We need the upright wall that ties a forklift's drive unit to its chassis, one on each side of the drive bay, 600 a year. Measured from the corner where the floor's top meets the bulkhead's rear face, the drive unit's mounting plate lies 280 mm up, and its three M12 bolts come down into the wall 50, 255 and 460 mm behind the bulkhead, reaching 20 mm deep. The wheel under that plate pulls each wall upward with up to 12 kN and pushes it sideways with 2.2 kN; ballast stands 17.5 mm outboard of the bolt line, and the turning drive comes within 34 mm inboard of it.

The plate above is pushed up by the wheel, so this wall works in tension through its bolts, and its top edge must hold threads. I make it a plain rectangle of 25 mm S355, 510 x 280 mm, laser cut and welded to floor and bulkhead.

The threads set the thickness: 25 mm leaves 6.5 mm of steel on each side of an M12, and stays 5 mm clear of the ballast. Each bolt carries 12 / 3 = 4 kN, about 47 MPa in its thread. The holes are 28 mm deep, so a bolt that reaches 20 mm never bottoms. They are tapped in a jig, because they must meet the plate's pattern.

The side push bends the wall at the floor by 2.2 kN x 280 mm = 620 N m. Over a 510 x 25 mm section that is 12 MPa, so it needs no ribs. The length runs from the bulkhead to 50 mm past the last bolt.

The model, in OpenSCAD:

```openscad
// Drive cheek. The corner of floor and bulkhead lies at y = 530, z = 85; y runs toward the bulkhead, z up, and x = 0 is the middle of the wall's thickness.

$fn = 96;
eps = 0.01;

FLOOR_Z = 85;
MID_Y = 530;
CHEEK_T = 25;  // walls of the drive bay
CHEEK_REAR = 20;
PAN_TOP = 310;
RING_T = 25;
RING_TOP = PAN_TOP + RING_T;
SLEW_H = 32;
SLEW_STEP = 4;
SLEW_PILOT = 3;
SLEW_Z = RING_TOP - SLEW_PILOT;
PLATE_Z = SLEW_Z + SLEW_STEP + SLEW_H - SLEW_PILOT;
PLATE_BOLTS = [70, 275, 480];

// Round holes down from z = 0.
module holes(d, points, depth) {
    for (p = points)
        translate([p[0], p[1], -depth])
            cylinder(d = d, h = depth + eps);
}

difference() {
    translate([-CHEEK_T / 2, CHEEK_REAR, FLOOR_Z])
        cube([CHEEK_T, MID_Y - CHEEK_REAR, PLATE_Z - FLOOR_Z]);
    translate([0, 0, PLATE_Z])
        holes(12, [for (y = PLATE_BOLTS) [0, y]], 28);
}
```
